On a charger, the parked connector sits in a plastic holster that is bolted behind an opening in the painted steel side wall. Rain runs down that wall, and the joint between holster and wall must keep it out of the electrical box (IP55, -40 to +60 °C). Sizes in mm from the middle of the holster's flange:

- flange 85 wide and 129 high, corners 8;
- a slot for the holster's catch goes through the flange and runs up from the connector's opening; its top is 11.2 wide and 58.5 above the middle;
- wall opening 69 x 100, corners 12, its middle 1.5 lower;
- four round pads on the flange, 8 across and 1.4 high, at 32 to each side, 56.5 above and 57.5 below. Nuts clamp the flange through them until they meet the wall;
- the seal is put on the flange before the holster goes in, and must not slip meanwhile.

One a charger, 2,000 a year.

The pads fix the gap at 1.4 mm however hard the nuts are drawn, so the seal's squeeze depends on its own thickness alone. A 2 mm sheet is pressed by 0.6 mm, or 30%, which is enough for a soft closed-cell EPDM foam and doesn't crush it. The closed cells don't soak up water.

The outline follows the flange and the window follows the wall's opening. That leaves 8 mm of seal at the sides, 13 below and 16 above. The catch's slot takes 10 of those 16 from behind, so over the slot only the top 6 mm is pressed. That is still more than the foam between holes and window.

The four holes are 8 mm, the same as the pads, so the foam hangs on them while the holster is brought in. Between each hole and the window at least 4 mm of foam remains.

The part is flat with one thickness, so a steel-rule die cuts outline, window and holes in one stroke.

The model, in build123d:

```python
"""Holster gasket. The origin lies 12.5 above the middle of the holster's flange, on the wall's inner face; y is up, and the holster is toward -z."""

from build123d import *

FLAT_GASKET_T = 2
HOLSTER_W = 85
HOLSTER_H = 129
HOLSTER_Z = -12.5
HOLSTER_PAD_D = 8
HOLSTER_STUDS = [(y, z) for y in (-32, 32) for z in (-70, 44)]
MOUTH_W, MOUTH_H, MOUTH_R, MOUTH_Z = 69, 100, 12, -14  # opening in the wall
CUT = Mode.SUBTRACT

with BuildPart() as gasket:
    with BuildSketch():
        with Locations((0, HOLSTER_Z)):
            RectangleRounded(HOLSTER_W, HOLSTER_H, 8)
        with Locations((0, MOUTH_Z)):
            RectangleRounded(MOUTH_W, MOUTH_H, MOUTH_R, mode=CUT)
        with Locations(HOLSTER_STUDS):
            Circle(HOLSTER_PAD_D / 2, mode=CUT)
    extrude(amount=-FLAT_GASKET_T)

result = gasket.part
```
